- Closes the end of a robot joint's housing over its electronics, and comes off for every repair there.
- Datum: where the joint's axis meets the seam; plus is up. The seam slants 8°, rising toward the side port at 0°.
- The housing is about Ø152 at the seam and narrows slightly upward. The cap should carry that line on.
- Three M4 threads, parallel to the axis, on Ø135 at 0°, 120° and 240°.
- An O-ring, 143 × 1.5, lies in a groove 1.15 deep in the housing's face, outside the screws.
- Parts inside: a Ø122 board with plugs, a fuse and a brake knob, up to 8.5 above the datum.
- No outer load but hands and knocks; people work beside it, so no sharp rims or proud screws.
- IP54. 900 a year.

I turn the outside from 6061 bar and mill the room, the dish and the slanted seam. At 900 a year that needs no casting tool, and the sealing face is machined in any case.

The top lies 27 above the datum and its underside 22, which leaves 13.5 over the tallest part. The rim is rounded at 7. A dish 2.5 deep leaves a floor of 2.5.

The side wall is about 5 thick. Its foot covers the O-ring's groove and squeezes the ring by 0.35, or 23%.

The screws stand inside the seal, so each gets a sealing washer. They sit in three bosses, with the heads sunk in Ø7.5 bores. Each boss has 4.5 of metal under its head, measured from the slanted seam, so all three screws are the same length although the bores differ in depth.

The part in OpenSCAD (millimetres):

```openscad
// Large cap. z = 0 is the height of the side port's axis; the datum lies at z = 70.5.

$fn = 192;
eps = 0.05;

CLEAR = 4.5;  // clearance hole of an M4 cap screw

r = 74.5;
top = 70.5;
crown = 97.5;
cap_round = 7;
dish_r = 58;
dish = 2.5;
cap_boss = 4.5;
cap_circle = 67.5;
cap_bore = 7.5;
cap_room = 70.3;
roof = 92.5;
boss_r = 5.5;

SEAM_SLANT = 8;  // the seam under a cap rises toward the port
// the side of a cap's dish, and its radii at floor and rim
DISH_SLOPE = 30;
DISH_COVE = 5;
DISH_BLEND = 8;
CAP_CORNER = 7.5;

cap_r = 75.1;
skirt = [76.2, 60];
cap_foot = floor(top - skirt[0] * tan(SEAM_SLANT) - 0.5);

// A corner at p between a and b, rounded with radius r
function corner(a, p, b, r, steps = 16) =
    let (u = (a - p) / norm(a - p),
         v = (b - p) / norm(b - p),
         half = acos(u * v) / 2,
         middle = p + (u + v) / norm(u + v) * r / sin(half),
         start = p + u * r / tan(half) - middle,
         turn = sign(cross(p - a, b - p)) * (180 - 2 * half))
    [for (i = [0 : steps])
        let (t = turn * i / steps)
        middle + [start[0] * cos(t) - start[1] * sin(t),
                  start[0] * sin(t) + start[1] * cos(t)]];

// A point on the slight cone that carries the barrel's line on.
function cap_skirt(z) =
    [skirt[0] + (cap_r - skirt[0]) * (z - skirt[1]) / (crown - skirt[1]), z];

// The half section: skirt, rounded crown, and the dish from its rim to the middle of its floor
module cap_outside() {
    foot = cap_skirt(cap_foot);
    shoulder = [cap_r, crown];
    edge = [dish_r + dish / tan(DISH_SLOPE), crown];
    cove = [dish_r, crown - dish];
    middle = [0, crown - dish];
    polygon(concat(
        [[0, cap_foot], foot],
        corner(foot, shoulder, edge, cap_round),
        corner(shoulder, edge, cove, DISH_BLEND),
        corner(edge, cove, middle, DISH_COVE),
        [middle]
    ));
}

// The room in a cap, which leaves three screw bosses.
module cap_pocket() {
    offset(r = CAP_CORNER) offset(delta = -CAP_CORNER)
        difference() {
            circle(cap_room);
            for (angle = [0, 120, 240])
                rotate(angle) translate([cap_circle, 0]) circle(boss_r);
        }
}

// All that lies below the seam.
module below_seam() {
    translate([0, 0, top]) rotate([0, -SEAM_SLANT, 0])
        translate([-2 * r, -2 * r, -r]) cube([4 * r, 4 * r, r]);
}

// The three cap screws, each with its seat so far above the seam.
module cap_holes() {
    for (angle = [0, 120, 240]) {
        x = cap_circle * cos(angle);
        y = cap_circle * sin(angle);
        seat = top + cap_boss + x * tan(SEAM_SLANT);
        translate([x, y, seat])
            cylinder(d = cap_bore, h = crown - seat + eps);
        translate([x, y, seat - cap_boss - 1])
            cylinder(d = CLEAR, h = crown - seat + cap_boss + 1 + eps);
    }
}

difference() {
    rotate_extrude() cap_outside();
    translate([0, 0, cap_foot - eps])
        linear_extrude(roof - cap_foot + eps) cap_pocket();
    below_seam();
    cap_holes();
}
```
